This cover closes the rear of a robot's left forearm, from the wrist's turning seam down to the knuckles, and turns with the hand. Heights are below the seam, on the forearm's axis: the cover above is round with a 44.5 mm radius; a steel plate has its rear face 17 mm behind the centre plane, with M3 threads behind its holes at 19 mm (9 mm to each side) and at 46 mm on the centre line; the front cover meets this one on the centre plane and has pilot holes for 2.9 mm screws at 51 mm (24 mm to each side) and at 95 mm on the centre line. The finger roots, of 6.8 mm radius, turn about an axis 184 mm down, and from 155 mm down the palm side must stay open. The payload doesn't pass through it, but a visitor may grab it with 100 N; 100 a year.

This is the half that is fixed first, so it carries the joint between cover and arm. Three 10 mm bosses, tied together by 2.5 mm ribs, sit on the steel plate and take M3 screws. Three more posts let screws through into the front cover. All six are driven from behind through 6.4 mm wells, which stay visible; I accept that, because the front then has none.

The limb tapers from a round top to a flat hand, and left and right differ, so I have it sintered in nylon with a 2 mm wall, then smoothed and painted. Two moulds for 100 of each a year would not pay.

It starts 0.5 mm below the seam and ends 8.5 mm above the knuckle axis, 1.7 mm clear of the finger roots. On the palm side a rounded cut-out begins 149 mm down and bares the palm, which is a separate piece, while the back of the hand stays covered. The fingers close below the cover's end.

The part in FreeCAD (millimetres):

```python
"""Forearm rear left. The origin is the shoulder's centre, with z up, so the wrist's seam is at z = -303; the rear is at +y and the palm at -x. The steel plate is called a cheek of the link."""

import math
import FreeCAD as App
import Part
from FreeCAD import Vector

PRINTED_WALL = 2  # head and arm covers of sintered nylon
CLEARANCE = {3: 3.4}
SMALL = dict(w=30, d=40, rows=(-9, 9, 29), spread=10)
TURN_TOP = 32
FORK_REACH = 48
ELBOW = 212
WRIST_SEAM = 303
WRIST_FACE = ELBOW + FORK_REACH + TURN_TOP
CHEEK_T, CHEEK_ANCHOR = 2, 57
FOREARM_POSTS = [(-24, -354), (24, -354), (0, -398)]
KNUCKLE = (6, -487)
FINGER_Y = (8.5, 25.5)
THUMB_ROOT = (-19, -FINGER_Y[1], -457)
FOREARM = (
    (-490, -31, 20, -41, 41, 3.2, 3.2),
    (-462, -33, 27, -41, 41, 3, 3),
    (-440, -32, 33, -36, 36, 2.7, 2.7),
    (-418, -30, 37, -33, 33, 2.4, 2.4),
    (-392, -34, 41, -36, 36, 2.2, 2.2),
    (-364, -39, 43.5, -41, 41, 2.1, 2.1),
    (-330, -43, 44.5, -44, 44, 2, 2),
    (-298, -44.5, 44.5, -44.5, 44.5, 2, 2),
)
Y = Vector(0, 1, 0)


def block(x0, x1, y0, y1, z0, z1):
    (x0, x1), (y0, y1), (z0, z1) = sorted((x0, x1)), sorted((y0, y1)), sorted((z0, z1))
    return Part.makeBox(x1 - x0, y1 - y0, z1 - z0, Vector(x0, y0, z0))


def peg(d, start, way, length):
    return Part.makeCylinder(d / 2, length, start, way)


def eased(rows, count):
    """Rows at even steps, on curves that pass through the given ones and never overshoot them."""
    steps = [math.hypot(b[0] - a[0], max(abs(v - u) for u, v in zip(a[1:5], b[1:5]))) for a, b in zip(rows, rows[1:])]
    rates = [[(v - u) / h for u, v in zip(a, b)] for a, b, h in zip(rows, rows[1:], steps)]
    slopes = [rates[0], *([2 * p * q / (p + q) if p * q > 0 else 0 for p, q in zip(a, b)] for a, b in zip(rates, rates[1:])), rates[-1]]
    out = []
    for i in range(count):
        s, k = i * sum(steps) / (count - 1), 0
        while k < len(steps) - 1 and s > steps[k]:
            s, k = s - steps[k], k + 1
        t, h = s / steps[k], steps[k]
        out.append([(1 + 2 * t) * (1 - t) ** 2 * a + t * (1 - t) ** 2 * h * p + t * t * (3 - 2 * t) * b + t * t * (t - 1) * h * q for a, b, p, q in zip(rows[k], rows[k + 1], slopes[k], slopes[k + 1])])
    return out


def section(z, x0, x1, y0, y1, nx, ny, count):
    """Points round one section, anticlockwise from its +x side; count to each quarter."""
    a, b = (x1 - x0) / 2, (y1 - y0) / 2
    fine = [(math.cos(t) ** (2 / nx) if k < 400 else 0, math.sin(t) ** (2 / ny)) for k in range(401) for t in [k * math.pi / 800]]
    run = [0]
    for p, q in zip(fine, fine[1:]):
        run.append(run[-1] + math.dist(p, q))
    quarter, i = [fine[0]], 0
    for k in range(1, count):
        s = run[-1] * k / count
        while run[i + 1] <= s:
            i += 1
        part = (s - run[i]) / (run[i + 1] - run[i])
        quarter.append([u + (v - u) * part for u, v in zip(fine[i], fine[i + 1])])
    quarter.append(fine[-1])
    half = quarter + [(-u, v) for u, v in quarter[-2::-1]]
    return [Vector(x0 + a + a * u, y0 + b + b * v, z) for u, v in half + [(-u, -v) for u, v in half[1:-1]]]


def spline(points, start, end):
    """A smooth cubic edge through the points at parameters 0, 1, 2..., with the given derivatives at its ends."""
    n = len(points) - 1
    factors, rests = [0], [start]
    for i in range(1, n):
        factors.append(1 / (4 - factors[-1]))
        rests.append(((points[i + 1] - points[i - 1]) * 3 - rests[-1]) * factors[-1])
    slopes = [end]
    for factor, rest in zip(factors[::-1], rests[::-1]):
        slopes.append(rest - slopes[-1] * factor)
    slopes.reverse()
    poles = [points[0], points[0] + start * (1 / 3)]
    for i in range(1, n):
        poles.append(points[i] * 2 - points[i + 1] + (slopes[i] * 2 + slopes[i + 1]) * (1 / 3))
    poles += [points[-1] - end * (1 / 3), points[-1]]
    curve = Part.BSplineCurve()
    curve.buildFromPolesMultsKnots(poles, [4] + [1] * (n - 1) + [4], [float(i) for i in range(n + 1)], False, 3)
    return curve.toShape()


def skin(rows, wall=0, rings=12, count=6):
    """The rear half of a smooth body through the rows, or with wall the room inside it, which then reaches 1 beyond the seam."""
    grid = [section(*row, count=count) for row in eased(rows, rings)]
    if wall:
        grid = [[p - (ring[(j + 1) % len(ring)] - ring[j - 1]).cross(grid[min(i + 1, rings - 1)][j] - grid[max(i - 1, 0)][j]).normalize() * wall for j, p in enumerate(ring)] for i, ring in enumerate(grid)]
        for k in (0, -1):
            level = sum(p.z for p in grid[k]) / len(grid[k])
            grid[k] = [Vector(p.x, p.y, level) for p in grid[k]]
    edge = -1 if wall else 0
    wires = []
    for ring in grid:
        first, *between, last = ring[: 2 * count + 1]
        first, last = (Vector(p.x, edge, p.z) for p in (first, last))
        way = Y * (between[0] - first).Length
        wires.append(Part.Wire([spline([first, *between, last], way, way * -1), Part.makeLine(last, first)]))
    return Part.makeLoft(wires, True, False, False, 8)


def layer(z0, z1):
    return block(-400, 400, -400, 400, z0, z1)


def window(w, h, r, x, z, y0, y1):
    """A block with rounded corners, centred on x and z and drawn out along y."""
    body = block(x - w / 2, x + w / 2, y0, y1, z - h / 2, z + h / 2)
    corners = [e for e in body.Edges if e.BoundBox.YLength > (y1 - y0) / 2]
    return body.makeFillet(r, corners)


def link_spots(face):
    """Where a limb's cover sits on each cheek of its link: (x, z)."""
    row = -face - SMALL["d"] / 2 - SMALL["spread"]
    return [(0, -face - CHEEK_ANCHOR), *((x, row) for x in SMALL["rows"][:2])]


def clamshell(rows, span, posts, face):
    """The rear half of a limb's cover, with three ribbed bosses on the link. It is screwed there."""
    body, room = skin(rows), skin(rows, PRINTED_WALL)
    level = SMALL["w"] / 2 + CHEEK_T
    seats = [Vector(x, level, z) for x, z in link_spots(face)]
    low, left, right = seats
    ribs = [
        block(-1.25, 1.25, level + 1, 60, low.z, left.z),
        block(left.x, right.x, level + 1, 60, left.z - 1.25, left.z + 1.25),
    ]
    bosses = [*(peg(9.5, Vector(x, -2, z), Y, 60) for x, z in posts), *(peg(10, seat, Y, 40) for seat in seats), *ribs]
    bores = [peg(d, p + Y * at, Y, 60) for p in [*seats, *(Vector(x, 0, z) for x, z in posts)] for d, at in ((CLEARANCE[3], 0), (6.4, 3))]
    cover = body.common(layer(*span))
    return cover.cut(room.cut(bosses)).cut(bores)


def forearm_cover():
    """The rear half of the forearm and the back of the hand; it is cut away over the thumb and the palm."""
    cover = clamshell(FOREARM, (KNUCKLE[1] + 8.5, -WRIST_SEAM - 0.5), FOREARM_POSTS, WRIST_FACE)
    return cover.cut(window(60, 60, 12, -31, THUMB_ROOT[2] - 25, -60, 60)).removeSplitter()


result = forearm_cover()
Part.show(result)
```
